- Job: props the overhanging edge of a bolted flange on the welded head of an excavator grapple, at the head's low end.
- Datum: outer face of the head's side wall, and the top of the head's base plate.
- The flange overhangs the wall by 65 mm. Its underside is 126 mm above the base here and slopes 9 degrees along the wall.
- The base plate stands out 28 mm from the wall here.
- Two M20 flange bolts sit 35 mm out from the wall, 119 mm apart along it. Their nuts need a socket 42 mm across.
- Load: up to 55 kN from each of these bolts when the carrier pries.
- Outdoors, in dust and rain.
- 300 a year.

Two bolts pull 110 kN at 35 mm from the wall, so the flange edge needs a prop between them. I cut a four-sided plate from 15.88 mm S355 by laser; it is welded to wall, base and flange.

It reaches 58 mm out at the top, nearly to the flange's edge, and only 22 mm at the foot, which leaves 6 mm of base plate for the weld. Against the wall it is the full 126 mm high. Bending there is 110 kN x 35 mm over 42 cm³, or 92 MPa, even if the flange itself carries nothing.

The top is cut square to the plate's faces. The flange's slope therefore leaves a gap of up to 2.5 mm on one side, which the weld fills. That saves a bevel. The plate is thin enough to stand between the two nuts with room for the socket.

CAD program (build123d, mm):

```python
"""Short head rib."""

import math
from build123d import *

T16 = 15.88
T25 = 25.4
BASE_Z = 297
BASE_TOP = BASE_Z + T25
FLANGE_Z = 507
FLANGE_SLOPE = 9
RIB_X = (-213, 192)
RIB_REACH = (22, 58)


def turn(point, angle):
    c, s = math.cos(math.radians(angle)), math.sin(math.radians(angle))
    return point[0] * c - point[1] * s, point[0] * s + point[1] * c


def step(origin, angle, along, across=0):
    x, y = turn((along, across), angle)
    return origin[0] + x, origin[1] + y


def bearing_of(a, b):
    return math.degrees(math.atan2(b[1] - a[1], b[0] - a[0]))


def belt(*rounds):
    """The face inside a belt laid anticlockwise round circles (x, y, r): r < 0 is a hollow, and no r a sharp corner."""
    rounds = [(*c, 0)[:3] for c in rounds]
    following = rounds[1:] + rounds[:1]
    normals = [bearing_of(a, b) - math.degrees(math.acos((a[2] - b[2]) / math.dist(a[:2], b[:2]))) for a, b in zip(rounds, following)]
    edges = []
    for a, b, before, after in zip(rounds, following, normals[-1:] + normals, normals):
        if a[2]:
            sweep = (after - before) % 360 - 360 * (a[2] < 0)
            edges.append(Edge.make_three_point_arc(*(step(a, before + sweep * k / 2, a[2]) for k in range(3))))
        edges.append(Edge.make_line(step(a, after, a[2]), step(b, after, b[2])))
    return Face(Wire(edges))


def outline(*corners):
    """The face of an anticlockwise polygon whose corners (x, y, r) are rounded."""
    rounds = []
    for a, b, c in zip(corners[-1:] + corners, corners, corners[1:] + corners[:1]):
        bend = (bearing_of(b, c) - bearing_of(a, b) + 180) % 360 - 180
        r = math.copysign((*b, 0)[2], bend)
        rounds.append((*step(b, bearing_of(a, b), -r * math.tan(math.radians(bend / 2)), r), r))
    return belt(*rounds)


def under_flange(x):
    return FLANGE_Z - x * math.tan(math.radians(FLANGE_SLOPE)) - T25 / math.cos(math.radians(FLANGE_SLOPE))


x = RIB_X[1]

height = under_flange(x + T16) - BASE_TOP
with BuildPart() as rib:
    extrude(outline((0, 0), (RIB_REACH[0], 0), (RIB_REACH[1], height), (0, height)), T16)

result = rib.part
```
